A 512 Hz locating beacon lies in a slot in the underside of the crawler's aluminium arm. It needs a cover that holds it in and lets its magnetic field out to a receiver in the street.

Datum: the slot's front end, on the arm's centreline. The slot is 13 mm wide and 125 mm long. The beacon fills it from 4.5 to 109.5 mm, and a small sensor follows. Flat lands run along both sides, from 6.5 to 16.5 mm off the centreline, and the arm goes on for 12 mm ahead of the slot and 60 mm behind it. The lead leaves the slot's rear end in a channel in the arm, 5 mm wide and 8.5 mm deep, which slants rearward to the left, 34 degrees off the centreline. Folded, the arm's underside comes within 3 mm of the base below it.

Beacon and sensor are potted, so water may enter. Expect grit and a jet wash. One per crawler, 150 a year.

Metal over the beacon would carry eddy currents that weaken its field, so the cover is plastic. Acetal takes up little water and stays flat. It only has to hold 50 g of beacon, so sheet is enough, cut by laser and then countersunk with a 90 degree cutter.

The 3 mm gap under the folded arm allows 2 mm of thickness and leaves 1 mm free. Nothing may stand proud of that, so the M2.5 screws are countersunk.

It measures 29 x 144 mm and overlaps the slot by 9 mm in front, 10 mm behind and 8 mm on each side, on the flat lands. Eight screws in two rows, 10.5 mm off the centreline and 38 mm apart, keep the thin sheet from lifting between them. The ends have 12 mm corners, which leave no sharp corner to catch in the pipe, though the edge still stands 2 mm off the arm. There is no seal, because nothing underneath needs one.

The model, in CadQuery:

```python
"""Beacon cover. The slot's front end lies at y = -225, and y runs rearward from there; z = 0 is the outer face, and the face at z = 2 lies on the arm."""

import cadquery as cq

COVER_Y = (-234, -90)
COVER_W = 29
COVER_T = 2
COVER_SCREWS = [(s * 10.5, -108 - 38 * k) for s in (1, -1) for k in range(4)]
CLEAR = {1.6: 1.8, 2: 2.4, 2.5: 2.9, 3: 3.4, 4: 4.5, 5: 5.5, 6: 6.6}
SUNK_HEAD = 2.24  # ISO 10642, times the thread

# seen from below: x runs the other way, which the two screw rows allow
outer_face = cq.Plane(origin=(0, 0, 0), xDir=(-1, 0, 0), normal=(0, 0, -1))

cover = (
    cq.Workplane("XY")
    .center(0, sum(COVER_Y) / 2)
    .rect(COVER_W, COVER_Y[1] - COVER_Y[0])
    .extrude(COVER_T)
    .edges("|Z")
    .fillet(12)
    .copyWorkplane(cq.Workplane(outer_face))
    .pushPoints(COVER_SCREWS)
    .cskHole(CLEAR[2.5], SUNK_HEAD * 2.5, 90)
)

result = cover
```
